A servo's plastic case, 40 x 20 mm, is open below and needs a lid that keeps splashes out. Heights are from the base.
- The seam lies at 2.2. The case has a socket there, 37.7 x 17.7 and 0.9 deep, with a 0.6 mm sealing ring round it.
- Four columns of the case end at 3.1, at x 17.15 and y 7.15 from the middle. A 2 mm screw runs up each; its head is 3.8 across and 1.3 high and may not stand below the base. A 2 x 0.5 O-ring seals each screw.
- A circuit board lies at 3.4 with its parts facing down. A foam pad, 6.5 x 8 x 3, centred at x -14, must press on it, squeezed by about 30 %.
- The servo swings into a close tray opening, this end first.
- 30,000 a year.

The lid is moulded in PA6-GF30 with a 1 mm floor, which leaves the most depth for the board's parts. A lip of 37.5 x 17.5 mm, 0.9 high, enters the socket with 0.1 mm a side and backs the sealing ring.

At the corners the plastic is solid up to 3.1, where the columns stand on it. The screws then clamp a straight stack and don't bend a thin corner. Their recesses are 1.4 deep, so the heads stay 0.1 inside the base. They are open at the corner, since a closed pocket would break through the cover's rounded lower edge. A gland 0.4 deep squeezes each O-ring by a fifth.

A plinth 0.3 high marks the foam's place and leaves it 2.1 mm, which is the 30 % squeeze. Below a 0.2 mm land at the seam, the outside falls away at 10 degrees to clear the tray's edge as the servo swings in.

CAD program (build123d, mm):

```python
"""Bottom cover."""

from functools import cache
from math import radians, tan
from build123d import *

CASE_L = 40
CASE_W = 20
CORNER_R = 1.3
LOWER_SEAM, UPPER_SEAM = 2.2, 24
DRAFT = 0.5
TAPER = (UPPER_SEAM - LOWER_SEAM) * tan(radians(DRAFT))  # by which the draft narrows each side up to the upper seam
ROOM_R = 1
BLEND_R = 0.4
LOWER_LIP_H = 0.9
LOWER_LIP_T = 0.8
LIP_INSET = 1.25
LIP_TOP = LOWER_SEAM + LOWER_LIP_H  # the columns stand on the bottom cover's corners, so that each screw clamps solid plastic
SCREW_X = 17.15
SCREW_Y = 7.15
SCREW_CLEAR = 2.2
CORNERS = [(sx * SCREW_X, sy * SCREW_Y) for sx in (-1, 1) for sy in (-1, 1)]
FLOOR_T, FOOT_LAND, FOOT_DRAFT, FOOT_R = 1, 0.2, 10, 1  # below a land at the seam the foot falls away, to swing past the tray's edge
RECESS_H, RECESS_R = 1.4, 2.1  # corner recesses for the screw heads
SCREW_GLAND_D = 3.2
SCREW_GLAND_H = 0.4
PAD_L = 6.5
PAD_W = 8
PAD_R = 1
PAD_AT, PLINTH_H, PLINTH_RIM = -14, 0.3, 0.2
EDGE = 0.15
UP = (Align.CENTER, Align.CENTER, Align.MIN)


def level(z):
    return Plane.XY.offset(z)


def slope(height, angle=DRAFT):
    return height * tan(radians(angle))


def rod(d, z0, z1, places=((0, 0),), draft=0, mode=Mode.ADD):
    """Upright cylinders in the part being built, d across at z0 and narrowing toward z1 by the draft."""
    height = abs(z1 - z0)
    ends = (d / 2, d / 2 - slope(height, draft))[::1 if z1 > z0 else -1]
    with Locations(*[(x, y, min(z0, z1)) for x, y in places]):
        if draft:
            Cone(*ends, height, align=UP, mode=mode)
        else:
            Cylinder(d / 2, height, align=UP, mode=mode)


def drafted(sketch, height, angle):
    """A prism that rises from a level sketch (or hangs from it, if the height is negative) and narrows by the angle."""
    z, way = sketch.bounding_box().min.Z, 1 if height > 0 else -1
    with BuildPart() as prism:
        for face in sketch.faces():
            solid = Solid.extrude(face, (0, 0, height))
            add(solid.draft([f for f in solid.faces() if f.bounding_box().size.Z > 0.1], Plane((0, 0, z), z_dir=(0, 0, way)), angle))
    return prism.part


def plan(z, grow, corner):
    """The case's outline at a height, grown on every side."""
    with BuildSketch(level(z)) as outline:
        RectangleRounded(CASE_L + 2 * grow, CASE_W + 2 * grow, corner)
    return outline.sketch


def corner_patches(z, r):
    """Four patches that reach from radius r round each case screw out past the corner."""
    reach = 4
    with BuildSketch(level(z)) as patches:
        with GridLocations(2 * SCREW_X + reach, 2 * SCREW_Y + reach, 2, 2):
            RectangleRounded(2 * r + reach, 2 * r + reach, r)
    return patches.sketch


def between_columns(z, grow, column_r, blend=0.8):
    """The case's outline, less a column round the screw in each corner."""
    with BuildSketch(level(z)) as outline:
        Rectangle(CASE_L + 2 * grow, CASE_W + 2 * grow)
        add(corner_patches(0, column_r), mode=Mode.SUBTRACT)
        sharp = [v for v in outline.vertices() if abs(v.X) > CASE_L / 2 + grow - 0.01 or abs(v.Y) > CASE_W / 2 + grow - 0.01]
        fillet(sharp, blend)
    return outline.sketch


def lip_outline(z, grow, gap=0):
    """The outside of a seam's lip, or a line that runs round it at that gap."""
    return plan(z, grow - LIP_INSET + gap, ROOM_R + gap)


def bottom_tray():
    """The room under the board, with the plinth that places the foam pad."""
    with BuildPart() as tray:
        add(drafted(between_columns(LIP_TOP, -LIP_INSET - LOWER_LIP_T, RECESS_R + 0.9, blend=0.6), FLOOR_T - LIP_TOP, 1))
        fillet(tray.faces().sort_by(Axis.Z)[0].edges(), BLEND_R)
        with BuildSketch(level(FLOOR_T)):
            with Locations((PAD_AT, 0)):
                RectangleRounded(PAD_L + 2 * PLINTH_RIM, PAD_W + 2 * PLINTH_RIM, PAD_R)
        extrude(amount=PLINTH_H, mode=Mode.SUBTRACT)
    return tray.part


@cache
def make_bottom_cover():
    with BuildPart() as cover:
        extrude(plan(LOWER_SEAM, 0, CORNER_R + TAPER), -FOOT_LAND)
        add(drafted(plan(LOWER_SEAM - FOOT_LAND, 0, CORNER_R + TAPER), FOOT_LAND - LOWER_SEAM, FOOT_DRAFT))
        fillet(cover.faces().sort_by(Axis.Z)[0].edges(), FOOT_R)
        # Lip, tray, screw recesses and their glands
        extrude(lip_outline(LOWER_SEAM, 0), LOWER_LIP_H)
        chamfer(cover.faces().sort_by(Axis.Z)[-1].edges(), EDGE)
        add(bottom_tray(), mode=Mode.SUBTRACT)
        add(drafted(corner_patches(0, RECESS_R), RECESS_H, 2), mode=Mode.SUBTRACT)
        rod(SCREW_GLAND_D, RECESS_H, RECESS_H + SCREW_GLAND_H, CORNERS, mode=Mode.SUBTRACT)
        rod(SCREW_CLEAR, RECESS_H, LIP_TOP, CORNERS, mode=Mode.SUBTRACT)
    return cover.part


result = make_bottom_cover()
```
